- Airtight inner tray of a robot vacuum's emptying base. It holds the dust bag and leads its air to the fan.
- Datum: the base's floor frame; x back, y left, z up.
- Housing: inside x 94.5 to 243.5, y ±152.5 at its top, z 326. Under the lid's two hinge knuckles, at y ±100, its back wall steps in to x 241.4 over a width of 14.6. Fixing posts end at z 166: (125, −85), (125, 10), (205, −30).
- Bag: 116 × 113 × 137, at x 113 to 229, y −91 to 22; lifted out upward.
- Dirt pipe, 30 mm outside, with a bore of 26.4 at its mouth: enters from the right at x 208, z 256, to y −98.
- Fan: axis (169, 88), rim 104 across with its top at z 285. Its rubber ring, 112 across, seals against a face at z 290. A foam filter, 60 across, is glued over the openings that lead to it, at z 293.
- Two 6 mm sensors look in from the right at z 300, x 170 and 208.
- Lid: a foam seal presses on the top at z 326. Its two 6 × 5 magnets face (99.4, ±75). Its pull tab, 50 wide about y 0, is screwed on from below at the front, and reaches back to x 103.2 and down to z 322.6.
- 18 kPa of suction when blocked.
- Beside a mains motor, so flame-rated. 500,000 a year.

Bag and fan stand side by side, so one tray with two depths serves both: a tub from z 168 for the bag, and a shallow room from z 290 over the fan. Moulded in one piece from flame-retardant ABS, it has no seam to leak.

Suction sets the 3 mm walls. On the tub's 130 × 158 mm side, held at its edges, 0.38 × 0.018 × 130²/3² gives about 13 MPa.

Air reaches the fan through a round hole and six slots, each halved by a 1.5 mm bar: some 565 mm² together, more than the 547 of the dirt pipe's bore. Undivided, the slots would be 9.8 mm at their widest, and a child's finger of 8.6 mm would pass them, as it would a 9 mm hole, for the foam over them gives way. With the bars, and a hole of 5 mm, nothing thicker than 5.2 mm passes. The slots run out to 18 mm from the fan's axis; ending at 17 mm, they would leave only some 494 mm² open, less than the pipe's bore. A ring below centres the fan's rubber seal.

The three screws sit in recesses 3 mm deep in the tub's floor, so their heads can't tear the bag. A flange fills the housing's top and carries pockets for two magnets. The tall walls taper for the mould. One slide forms the holes for the pipe and both sensors, which share a side.

CAD program (build123d, mm):

```python
"""Liner. The bag's tub, and the shallow room from which the fan draws"""

import math
from build123d import *

DRAFT = 0.6
SHORT_DRAFT = 1
WALL = 2
CLEAR = 3.2
GLUE = 0.1
DOCK_COVE = 1.5
DOCK_WALL = 3
HOUSING_WALL = 3.5
HOUSING = (91, 247, -156, 156)
HOUSING_TOP = 326
HOUSING_CORNER = 16
TAB_W = 50
RISER_X = 208
RISER_D = 30
INLET_Z = 256
TUB, TUB_Z, PLENUM_Z, LINER_SCREWS = (106, 236, -104, 28), 168, 290, [(125, -85), (125, 10), (205, -30)]
FAN = (169, 88)
FAN_D = 104
HINGE = (244, 329.2)
HINGE_Y = 100
KNUCKLE_W = 14
KNUCKLE_R = 2.6
MAGNETS = [(99.4, 75), (99.4, -75)]
MAGNET = (6, 5)
TUB_SENSORS, TUB_SENSOR_D, TUB_SENSOR_Z = dict(bag=RISER_X, suction=170), 6, 300  # their x


def polar(r, angle, at=(0, 0)):
    return at[0] + r * math.cos(math.radians(angle)), at[1] + r * math.sin(math.radians(angle))


def shape(*corners):
    """A face through corners (x, y) or (x, y, radius)."""
    face = Face(Wire.make_polygon([c[:2] for c in corners]))
    for x, y, r in (c for c in corners if len(c) == 3 and c[2]):
        face = face.fillet_2d(r, [face.vertices().sort_by_distance((x, y, 0))[0]])
    return face if face.normal_at().Z > 0 else -face


def rect(x0, x1, y0, y1, r=0):
    y0, y1 = sorted((y0, y1))
    return shape((x0, y0, r), (x1, y0, r), (x1, y1, r), (x0, y1, r))


def disc(d, at=(0, 0)):
    return Face(Wire.make_circle(d / 2, Plane(origin=(at[0], at[1], 0))))


def ring(d, bore, at=(0, 0)):
    return less(disc(d, at), disc(bore, at))


def sector(r0, r1, start, end, at=(0, 0)):
    fan = shape(at, *[polar(2 * r1, start + (end - start) * k / 4, at) for k in range(5)])
    return common(ring(2 * r1, 2 * r0, at), fan)


def less(face, *others):
    return Compound(face.cut(*others).faces()).faces().sort_by(SortBy.AREA)[-1]


def common(a, b):
    return (a & b).faces()[0]


def prism(face, z0, z1, draft=None):
    """The face drawn from z0 to z1, narrowing by the draft; steps up to 3 high go without, and low walls get more."""
    height = abs(z1 - z0)
    draft = (0 if height < 3.01 else SHORT_DRAFT if height < 16.5 else DRAFT) if draft is None else draft
    solid = Solid.extrude(face.moved(Pos(0, 0, z0)), (0, 0, z1 - z0))
    if not draft:
        return solid
    sides = [f for f in solid.faces() if abs(f.normal_at().Z) < 0.5]
    return solid.draft(sides, Plane(origin=(0, 0, z0), z_dir=(0, 0, z1 - z0)), draft)


def pad(faces, z0, z1, draft=None, on=Plane.XY, mode=Mode.ADD):
    """Extrudes one sketch, or a pattern of them, onto the piece that is being built."""
    add([on.location * prism(f, z0, z1, draft) for f in (faces if isinstance(faces, list) else [faces])], mode=mode)


def pocket(faces, mouth, floor, draft=None, on=Plane.XY):
    pad(faces, mouth, floor, draft, on, Mode.SUBTRACT)


def level_edges(solid, z):
    return solid.edges().filter_by(Plane.XY).filter_by_position(Axis.Z, z - 0.01, z + 0.01)


def rounded(face, z0, z1, radius, draft=None):
    """A prism whose edges at z1 are rounded."""
    solid = prism(face, z0, z1, draft)
    return solid.fillet(radius, level_edges(solid, z1))


def discs(d, places):
    return [disc(d, at) for at in places]


def holes(d, places, z0, z1, on=Plane.XY):
    pocket(discs(d, places), z0, z1, 0, on)


def screw_cup(at, foot, seat, d=6.4):
    """A hollow post that carries a screw's head from the wall at foot out to its seat."""
    way, wide = math.copysign(1, seat - foot), d + 2 * abs(seat - foot) * math.tan(math.radians(DRAFT))
    pad(disc(wide + 3.2, at), foot + way, seat + way * WALL)
    pocket(disc(wide, at), foot - way * 2, seat, DRAFT)
    holes(CLEAR, [at], seat, seat + way * WALL)


ACROSS = Plane.XZ  # sketches on it are drawn out toward -y


def housing_plan(by=0):
    x0, x1, y0, y1 = HOUSING
    return rect(x0 + by, x1 - by, y0 + by, y1 - by, HOUSING_CORNER - by)


def housing_walls(by=0):
    """The back wall steps in under each knuckle, so that it takes the lid's stop in its own plane"""
    x, half = HINGE[0] - KNUCKLE_R + HOUSING_WALL - by, KNUCKLE_W / 2 - HOUSING_WALL + 0.3 + by
    return less(housing_plan(by), *[rect(x, 260, s * HINGE_Y - half, s * HINGE_Y + half) for s in (1, -1)])


def well_plan(grow=0):
    x0, x1, y0, _ = TUB
    return rect(x0 - grow, x1 + grow, y0 - grow, 148.5 + grow, 10 + grow)


def tub_plan(grow=0):
    x0, x1, y0, y1 = TUB
    return rect(x0 - grow, x1 + grow, y0 - grow, y1 + grow, 10 + grow)


top, t = HOUSING_TOP, DOCK_WALL
with BuildPart() as part:
    pad(common(housing_walls(HOUSING_WALL + 0.3), rect(0, HOUSING[1] - HOUSING_WALL - 0.7, -200, 200)), top - t, top)  # the gated rear edge has more room
    add([rounded(well_plan(), top, PLENUM_Z, DOCK_COVE + t), rounded(tub_plan(), top, TUB_Z, DOCK_COVE + t)])
    fillet(part.faces().filter_by(Plane.XY).sort_by(Axis.Z)[-2].inner_wires()[0].edges(), DOCK_COVE)
    add([rounded(well_plan(-t), top, PLENUM_Z + t, DOCK_COVE), rounded(tub_plan(-t), top, TUB_Z + t, DOCK_COVE)], mode=Mode.SUBTRACT)
    pad(ring(FAN_D + 11.8, FAN_D + 8.2, FAN), PLENUM_Z + 1, PLENUM_Z - 6)
    bars = [rect(5, 20, -0.75, 0.75).rotate(Axis.Z, a).moved(Pos(*FAN)) for a in range(30, 360, 60)]  # they halve the slots, and keep a child's finger from the fan
    pocket([disc(5, FAN), *[half for a in range(0, 360, 60) for half in sector(6.5, 18, a + 8, a + 52, FAN).cut(*bars).faces()]], PLENUM_Z, PLENUM_Z + t)
    for at in LINER_SCREWS:
        screw_cup(at, TUB_Z + t, TUB_Z)
    holes(RISER_D + 0.2, [(RISER_X, INLET_Z)], -TUB[2] + 1, -TUB[2] - t - 1.5, ACROSS)
    pocket(rect(94, 103.8, -TAB_W / 2 - 0.6, TAB_W / 2 + 0.6), top - t, top)
    holes(TUB_SENSOR_D + GLUE, [(x, TUB_SENSOR_Z) for x in TUB_SENSORS.values()], -TUB[2] + 1, -TUB[2] - t - 1.5, ACROSS)
    pad(discs(MAGNET[0] + 2.8, MAGNETS), top - t, top - MAGNET[1] - 1.4)
    holes(MAGNET[0] + GLUE, MAGNETS, top, top - MAGNET[1])

result = part.part
```
